Middle section of a model-aircraft servo's case: motor and sensor below its deck, gears above. In mm; x from the case's centre, z from its closed underside.
- 37×18 outline; covers meet it at z 3.2 and 18.8; upper cover's opening 34.9×15.9
- Four 1.7 screws pass at (±16.3, ±6.8)
- Motor 15.4×14, upright, x −8.9, face z 16.2; spigot 4×1.4; blind 1.2 holes at y ±4.8; pinion up to z 19.6
- Fixed 1.2 gear pins: x −1.4 from z 16.75; x −9.4 from z 20.75
- 12.9 gear at x −1.4, z 18.55–19.35, meets the pinion; hollow gear at x −9.4, 6.1 inside, hub at z 23.2
- Output gear's 5.4 bore turns here: x 8.6, z 19.75–22.7, 60 N sideways
- Sensor at x 8.6: 9.6 square, face z 17.3, bush 4×1.2, 3 shaft up into the output gear; screw at x 15.3, its ear's top z 13.3
- Circuit board 15.4 wide, top z 8.3
- Lead sleeve 4×3.8, end wall at x 18.5, z 3.2
- 60,000 yearly

One PA6-GF30 moulding locates the motor and the lower end of every gear axis. Walls and deck are about 1 mm, and the long walls have 0.6° of draft.

The output gear turns on a hollow journal, 5.34 mm across, whose bore also centres the sensor's bush. With 60 N acting 1.75 mm above its foot, the journal bends at 105 N mm / 12.5 mm³ = 8 MPa.

The pin at x −9.4 stands almost on the motor's axis, so a hollow tower carries it above the pinion. A flat on the tower, 0.13 mm clear of the 12.9 mm gear, opens a window to the pinion without a slide and lets that gear drop on.

Each pin socket has four flats that the pin crushes by 0.03 mm across, which spares the thin boss from stretching. Four ramped ribs grip the motor by 0.04 mm each, and a peg stops it turning. Lips 0.8 mm high locate the upper cover.

The part in CadQuery (millimetres):

```python
"""Middle case."""

import math
import cadquery as cq

CASE_L, CASE_W, CORNER_R = 37, 18, 0.6
WALL = 1.0
DEEP_DRAFT = 0.6
SEAM = 3.2
DECK = 18.8
SEAM_BREAK = 0.12
LEAD_IN = 0.3
LEDGE = 0.2
LIP_T = 0.8
LIP_H = 0.8
LIP_PLAY = 0.04
DECK_FLOOR = 18.3  # the deck is sunk inside its lips
RIB_T, INSIDE_R, CLEAR = 0.9, 0.25, 0.2  # CLEAR is the gap round parts that drop in
SCREW_X = 16.3
SCREW_Y = 6.8
SCREW_HOLE = 1.9
SCREW_PILOT = 1.35
TUBE_R = 1.95
PILLAR_R = 1.7
FACES = (0.8, 1.3, 2.4, 3.8)  # of the wheels, all of it in mesh
MOTOR_CENTRES, PIN_CENTRES, OUTPUT_CENTRES = 7.5, 8, 10  # each from the centre pin
OUTPUT_X = 8.6
CENTRE_X = OUTPUT_X - OUTPUT_CENTRES
MOTOR_X, END_X = CENTRE_X - MOTOR_CENTRES, CENTRE_X - PIN_CENTRES
GEAR_GAP = 0.4
SEAT_PLAY = 0.05  # under the first gear
GEAR1_Z = DECK_FLOOR + CLEAR + SEAT_PLAY  # the undersides of the teeth
GEAR2_Z = GEAR1_Z + FACES[0] + GEAR_GAP
GATE_RS = (2.2, 4.6, 3.1)
GATE_WELL_D = 1.3
GATE_ROOM = 0.3  # the depth of the groove in the deck under the first gear's gate scars
PIN_D = 1.2
PIN_PRESS = 0.03
PIN_BOSS_D = 3.0
BORE_BREAK = 0.1
PIN_TOP, CENTRE_PIN_L, END_PIN_L = 29.25, 12.5, 8.5
TOWER_R, TOWER_POST_R, TOWER_CEILING, TOWER_TOP = 2.9, 1.4, 19.9, 23.1
TOWER_FACE_X = END_X + TOWER_POST_R + 0.02  # the first gear drops onto its pin past this face
SLIP = 0.02  # parts that slide on by hand and only locate
JOURNAL_D, JOURNAL_TOP, JOURNAL_PLAY, JOURNAL_FOOT_D = 5.4, 22.6, 0.06, 6.4
OUTPUT_Z = GEAR2_Z  # the hub's underside
MOTOR_D = 15.4
MOTOR_Z = 16.2
MOTOR_BOSS_D = 4
MOTOR_PEG_Y = 4.8
MOTOR_PEG_D = 1.2
CRADLE_FOOT, CRADLE_RAMP, CRADLE_GRIP, PARTITION_T = 5, 1.2, 0.04, 1.1  # each of four ribs presses this far on the can
POT_W = 9.6
POT_H = 4.5
POT_BUSH_D = 4
POT_BUSH_H = 1.2
POT_SHAFT_D = 3
POT_EAR_X = 6.7
POT_EAR_T = 0.5
POT_Z = DECK_FLOOR - WALL
BOARD_W = 15.4
BOARD_T = 0.8
BOARD_Z = 7.5
BOARD_REST_XS = (2.0, 12.6)
BOARD_REST = 0.7
RELIEF_W, RELIEF_H, RELIEF_R = 4.0, 3.8, 0.8
RELIEF_SQUEEZE = 0.18  # on each side: the closed seam presses the rubber onto the wires
SCREWS = [(sx * SCREW_X, sy * SCREW_Y) for sx in (-1, 1) for sy in (-1, 1)]
COVER_ROOM_L, COVER_ROOM_W = CASE_L - 2 * (LEDGE + WALL) + 0.3, CASE_W - 2 * (LEDGE + WALL) + 0.3


def polar(r, degrees):
    return r * math.cos(math.radians(degrees)), r * math.sin(math.radians(degrees))


def level(z, x=0, y=0):
    """A workplane at height z that extrudes upward."""
    return cq.Workplane("XY", origin=(x, y, z))


def ceiling(z, x=0, y=0):
    """A workplane at height z that extrudes downward."""
    return cq.Workplane(cq.Plane((x, y, z), (1, 0, 0), (0, 0, -1)))


def rims_at(body, z, d):
    """The circular edges of diameter d at height z."""
    return body.edges("%CIRCLE").filter(lambda e: abs(e.Center().z - z) < 1e-4 and abs(e.radius() - d / 2) < 0.04)


def corner_blocks(r):
    """Four blocks, each round a case screw with radius r and reaching out past its corner."""
    centres = [(x + math.copysign(r, x), y + math.copysign(r, y)) for x, y in SCREWS]
    return cq.Sketch().push(centres).rect(4 * r, 4 * r).reset().vertices().fillet(r)


def notched_slab(z, length, width, height, r, angle=0):
    """A slab from z upward that leaves a block of radius r round each screw."""
    blocks = level(z).placeSketch(corner_blocks(r)).extrude(height, taper=-angle)
    return level(z).rect(length, width).extrude(height, taper=angle).cut(blocks)


def room(z, length, width, depth, r, angle):
    """The drafted inside of a case piece, from its mouth at z upward; it leaves a block of radius r round each screw."""

    def is_rounded(e):
        c = e.Center()
        in_corner = abs(c.x) > length / 2 - 0.2 or abs(c.y) > width / 2 - 0.2
        return c.z > z + depth - 0.01 or (c.z > z + 1 and in_corner)

    return notched_slab(z, length, width, depth, r, angle).edges().filter(is_rounded).fillet(INSIDE_R)


def lead_notch():
    """The notch in the bottom seam, tighter than the strain relief."""
    return (
        cq.Workplane("YZ", origin=(CASE_L / 2, 0, SEAM))
        .rect(RELIEF_W - 2 * RELIEF_SQUEEZE, RELIEF_H - 2 * RELIEF_SQUEEZE)
        .extrude(-2 * WALL)
        .edges("|X")
        .fillet(RELIEF_R)
    )


case = (
    level(SEAM)
    .placeSketch(cq.Sketch().rect(CASE_L, CASE_W).vertices().fillet(CORNER_R))
    .extrude(DECK - SEAM, taper=DEEP_DRAFT)
    .faces("<Z or >Z")
    .edges()
    .chamfer(SEAM_BREAK)
)

# Room under the deck, with a tube at each corner, and the ribs that the motor seats on
lean = (POT_Z - SEAM) * math.tan(math.radians(DEEP_DRAFT))
case = case.cut(room(SEAM, CASE_L - 2 * WALL, CASE_W - 2 * WALL, POT_Z - SEAM, TUBE_R - lean, DEEP_DRAFT))
case = (
    case.union(level(MOTOR_Z, MOTOR_X).circle(MOTOR_BOSS_D / 2 + WALL).extrude(POT_Z - MOTOR_Z))
    .union(level(MOTOR_Z, MOTOR_X).rect(MOTOR_D + WALL, RIB_T).extrude(POT_Z - MOTOR_Z))
    .union(level(MOTOR_Z, MOTOR_X).rect(MOTOR_PEG_D, CASE_W - WALL).extrude(POT_Z - MOTOR_Z))
    .union(level(MOTOR_Z, CENTRE_X).circle(PIN_BOSS_D / 2).extrude(POT_Z - MOTOR_Z))
)

# Motor pocket: a partition, and four ribs that grip the can, each with a ramp
partition_x = MOTOR_X + MOTOR_D / 2 + CLEAR + PARTITION_T / 2
case = case.union(
    ceiling(POT_Z, partition_x).rect(PARTITION_T, CASE_W - WALL).extrude(POT_Z - CRADLE_FOOT, taper=DEEP_DRAFT)
)
grip_r, side_wall = MOTOR_D / 2 - CRADLE_GRIP, (CASE_W - WALL) / 2
for angle, wall_r in ((0, partition_x - MOTOR_X), (90, side_wall), (180, (CASE_L - WALL) / 2 + MOTOR_X), (270, side_wall)):
    rib = (
        cq.Workplane(cq.Plane((MOTOR_X, 0, 0), (*polar(1, angle), 0), (*polar(1, angle - 90), 0)))
        .polyline([(wall_r, CRADLE_FOOT), (wall_r, POT_Z), (grip_r, POT_Z), (grip_r, CRADLE_FOOT + CRADLE_RAMP)])
        .close()
        .extrude(RIB_T / 2, both=True)
    )
    case = case.union(rib)

# The peg that keeps the motor from turning, and the board's four rests
case = case.union(ceiling(MOTOR_Z, MOTOR_X, MOTOR_PEG_Y).circle((MOTOR_PEG_D - CLEAR) / 2).extrude(0.8))
case = case.union(
    ceiling(POT_Z)
    .pushPoints([(x, side * BOARD_W / 2) for x in BOARD_REST_XS for side in (-1, 1)])
    .rect(RIB_T + 0.1, 2 * BOARD_REST + 0.2)
    .extrude(POT_Z - BOARD_Z - BOARD_T, taper=DEEP_DRAFT)
)

# Fence and screw boss for the potentiometer
case = case.union(
    ceiling(POT_Z)
    .pushPoints([(OUTPUT_X - 1, side * (POT_W / 2 + CLEAR + RIB_T / 2)) for side in (-1, 1)])
    .rect(POT_W / 2, RIB_T)
    .extrude(1.5)
)
boss_r = POT_EAR_X - POT_W / 2 - CLEAR
boss_l = CASE_L / 2 - WALL / 2 - OUTPUT_X - POT_EAR_X
case = case.union(
    ceiling(POT_Z, OUTPUT_X + POT_EAR_X)
    .moveTo(0, -boss_r)
    .lineTo(boss_l, -boss_r)
    .lineTo(boss_l, boss_r)
    .lineTo(0, boss_r)
    .threePointArc((-boss_r, 0), (0, -boss_r))
    .close()
    .extrude(POT_H - POT_EAR_T, taper=DEEP_DRAFT)
)
case = case.cut(ceiling(POT_Z + 0.1, OUTPUT_X + POT_EAR_X).circle(SCREW_PILOT / 2).extrude(POT_H))
case = rims_at(case, POT_Z - POT_H + POT_EAR_T, SCREW_PILOT).chamfer(LEAD_IN * 2 / 3)

# Lips that locate the top cover, and the sunk deck inside them
case = case.union(
    notched_slab(DECK, COVER_ROOM_L - 2 * LIP_PLAY, COVER_ROOM_W - 2 * LIP_PLAY, LIP_H, PILLAR_R + 0.4)
)
case = case.cut(
    notched_slab(
        DECK_FLOOR,
        COVER_ROOM_L - 2 * (LIP_PLAY + LIP_T),
        COVER_ROOM_W - 2 * (LIP_PLAY + LIP_T),
        DECK + LIP_H - DECK_FLOOR,
        PILLAR_R + 0.4,
    )
)
case = case.faces(">Z").edges().chamfer(LEAD_IN / 2)

# Hollow journal, the output gear's lower bearing, on a ribbed foot; its bore centres the potentiometer's bush
case = (
    case.union(level(DECK_FLOOR, OUTPUT_X).circle((JOURNAL_D - JOURNAL_PLAY) / 2).extrude(JOURNAL_TOP - DECK_FLOOR))
    .union(level(DECK_FLOOR, OUTPUT_X).circle(JOURNAL_FOOT_D / 2).extrude(OUTPUT_Z - GEAR_GAP - DECK_FLOOR))
    .union(level(DECK_FLOOR, OUTPUT_X).rect(RIB_T, COVER_ROOM_W - 2 * LIP_T).extrude(LIP_H))
    .faces(">Z")
    .edges()
    .chamfer(LEAD_IN)
)
case = case.cut(level(POT_Z, OUTPUT_X).circle(POT_SHAFT_D / 2 + CLEAR).extrude(JOURNAL_TOP - POT_Z))
case = case.cut(level(POT_Z, OUTPUT_X).circle((POT_BUSH_D + SLIP) / 2).extrude(POT_BUSH_H + CLEAR))
case = rims_at(case, POT_Z, POT_BUSH_D).chamfer(LEAD_IN)

# Tower over the motor pinion, cut back clear of the first gear; it carries the end pin
tower_h = TOWER_CEILING + RIB_T - DECK_FLOOR
tower = (
    level(DECK_FLOOR, END_X)
    .circle(TOWER_R)
    .extrude(tower_h)
    .cut(level(DECK_FLOOR, TOWER_FACE_X + TOWER_R / 2).rect(TOWER_R, 2 * TOWER_R).extrude(tower_h))
)
post = cq.Solid.makeCone(
    TOWER_POST_R,
    TOWER_POST_R - 0.02,
    TOWER_TOP - TOWER_CEILING - RIB_T,
    pnt=cq.Vector(END_X, 0, TOWER_CEILING + RIB_T),
)
case = case.union(tower).union(cq.Workplane(obj=post))
case = case.cut(level(MOTOR_Z, MOTOR_X).circle((MOTOR_BOSS_D + SLIP) / 2).extrude(TOWER_CEILING - MOTOR_Z))
case = rims_at(case, MOTOR_Z, MOTOR_BOSS_D).chamfer(LEAD_IN)

# The deck steps down round the centre pin, where the first gear's gate scars pass
groove_r, groove_z = GATE_RS[0] + GATE_WELL_D / 2, DECK_FLOOR - GATE_ROOM
case = case.union(ceiling(groove_z, CENTRE_X).circle(groove_r + LIP_T).extrude(WALL))
case = case.cut(level(groove_z, CENTRE_X).circle(groove_r).extrude(GATE_ROOM))

# Sockets of the two gear pins: four flats are crushed by the pin, so the hub isn't stretched
case = case.union(level(groove_z, CENTRE_X).circle(PIN_BOSS_D / 2).extrude(GEAR1_Z - SEAT_PLAY - groove_z))
for x, length, mouth in ((CENTRE_X, CENTRE_PIN_L, GEAR1_Z - SEAT_PLAY), (END_X, END_PIN_L, TOWER_TOP)):
    socket = (
        level(PIN_TOP - length, x)
        .circle((PIN_D + SLIP) / 2)
        .extrude(length)
        .intersect(level(PIN_TOP - length, x).rect(PIN_D - PIN_PRESS, PIN_D - PIN_PRESS).extrude(length))
    )
    lead = cq.Solid.makeCone(
        PIN_D / 2 - BORE_BREAK,
        PIN_D / 2 + BORE_BREAK,
        2 * BORE_BREAK,
        pnt=cq.Vector(x, 0, mouth - 2 * BORE_BREAK),
    )
    case = case.cut(socket).cut(cq.Workplane(obj=lead))

# Screw holes and the upper half of the lead's notch
for x, y in SCREWS:
    hole = cq.Solid.makeCone(SCREW_HOLE / 2 + lean, SCREW_HOLE / 2 - 0.02, DECK - SEAM, pnt=cq.Vector(x, y, SEAM))
    case = case.cut(cq.Workplane(obj=hole))
case = case.cut(lead_notch())

result = case
```
